- A robot's forearm rolls round a tube that stands still and shields its cables. This part guides the tube in the forearm, about 270 mm short of the tube's front end.
- Tube: anodised aluminium, 55 mm outside, pushed in from the rear after this part is fitted.
- Forearm: aluminium bore, 60 mm across and 20 mm deep, open to the rear; behind its floor the way narrows to 58 mm. Once this part is in, the forearm's rear section is screwed on; its end face, with a 57 mm hole for the tube, stands 0.2 mm behind the bore's mouth.
- Motion: ±150° at up to 410°/s.
- Load: about 20 N from tube and cables.
- No grease, as dust would stick to it; up to 45 °C in the shop.
- 1,500 needed each year.

Dry running on anodised aluminium at a light load suits acetal. The load is 20 / (55 × 20) = 0.02 MPa and the speed 7.2 rad/s × 27.5 mm = 0.2 m/s, both low for it. Turning from tube stock gives the fits without a mould.

The outside is 60.1 mm, a 0.1 mm press fit that holds the bush while the forearm is put together. Acetal creeps, so after hot days the grip can fade as the bush cools; the end face of the forearm's rear section then keeps it in, without a screw or flange. The bore is 55.4 mm. Pressing closes it slightly and leaves about 0.3 mm of play: the tube needs guiding, not a close bearing, and the plastic needs room to swell.

It fills the bore's 20 mm depth. The two ends differ. At the rear, a 1.5 mm chamfer in the bore catches the long tube as it is pushed in blind. At the front, a 0.8 mm chamfer outside starts the press fit.

The part in CadQuery (millimetres):

```python
"""Guide bush."""

import cadquery as cq

GUIDE_D = 55
GUIDE_BUSH_D = 60
GUIDE_BUSH_L = 20

INNER = cq.selectors.RadiusNthSelector(0)
OUTER = cq.selectors.RadiusNthSelector(-1)

bush = (
    cq.Workplane("XY")
    .circle((GUIDE_BUSH_D + 0.1) / 2)
    .circle((GUIDE_D + 0.4) / 2)
    .extrude(GUIDE_BUSH_L)
    .faces("<Z").edges(INNER).chamfer(1.5)
    .faces("<Z").edges(OUTER).chamfer(0.3)
    .faces(">Z").edges(OUTER).chamfer(0.8)
    .faces(">Z").edges(INNER).chamfer(0.3)
)

result = bush
```
